Behind the seat of a light aircraft stands a roll bar that also carries the shoulder straps. In a crash the straps pull it forward. A brace on each side must tie it back to the frame.

- Datum: the axis of the roll bar's leg at the height of the deck. The leg is a 31.75 mm aluminium tube leaning back by 10°.
- Frame end: one M6 screw, upright, 352 mm behind the datum and 90 mm towards the middle. The brace lies flat there on the deck.
- Load: 2,600 N of tension, from a 100 kg occupant at 9 g with half the load on the shoulder straps.
- The seat unit is lifted out for service, so the frame end must unscrew. The tube end is permanent.
- Allow for welding distortion at the screw.
- 40 a year.

Tension along a straight line in one plane asks for a flat strip. I cut it by laser from 4.76 mm 6061-T6, which welds to the tube, and make it 44 mm wide between centres 364 mm apart.

The tube end has a round notch of 33.2 mm. A tube leaning by 10° measures 32.2 mm in the plane of the strip and shifts by 0.8 mm through its thickness, so it just fits. The notch reaches nearly halfway round, which gives some 48 mm of weld on each face.

The screw end is rounded about a 7.5 mm hole, wide for an M6, so the seat unit still drops on after the welds have pulled it. The section beside the hole is (44 − 7.5) × 4.76 = 174 mm², and 2,600 N makes 15 MPa. The strip is therefore far from its limit; the weld and the screw deserve the load test.

The part in build123d (millimetres):

```python
"""Roll bar brace. Ties a leg of the roll bar, on the origin, to the tail rail at the height of the deck."""

import math
from build123d import *

SHEET = 1.52
PLATE = 4.76
WIDE_HOLE = 7.5  # for M6 into a bonded or welded part
SECTOR = 60
FRAME_H = 358
POST_AT = 750
POST_WIDE = 101.6
COS, SIN = math.cos(math.radians(SECTOR / 2)), math.sin(math.radians(SECTOR / 2))
RAIL_AT = POST_AT * COS + POST_WIDE / 2 * SIN
DECK_SCREW_Y = (150, -150)
BEAM_X = 240
RECLINE = 10
HOOP_Y = 220
HOOP_KNEE = -220
BRACE_W, BRACE_NOTCH, BRACE_GRIP = 44, 33.2, 2
DECK_TOP = FRAME_H + SHEET
BRACE_ROOT = Vector(BEAM_X, HOOP_Y + (DECK_TOP + PLATE / 2 - HOOP_KNEE) * math.tan(math.radians(RECLINE)))
BRACE_RUN = Vector(DECK_SCREW_Y[0], RAIL_AT) - BRACE_ROOT

with BuildPart() as brace:
    with BuildSketch():
        SlotCenterPoint((BRACE_RUN.length / 2, 0), (0, 0), BRACE_W)
        split(bisect_by=Plane.YZ.offset(BRACE_GRIP))
        Circle(BRACE_NOTCH / 2, mode=Mode.SUBTRACT)
    extrude(amount=PLATE)
    with Locations((BRACE_RUN.length, 0)):
        Hole(WIDE_HOLE / 2)

result = brace.part
```
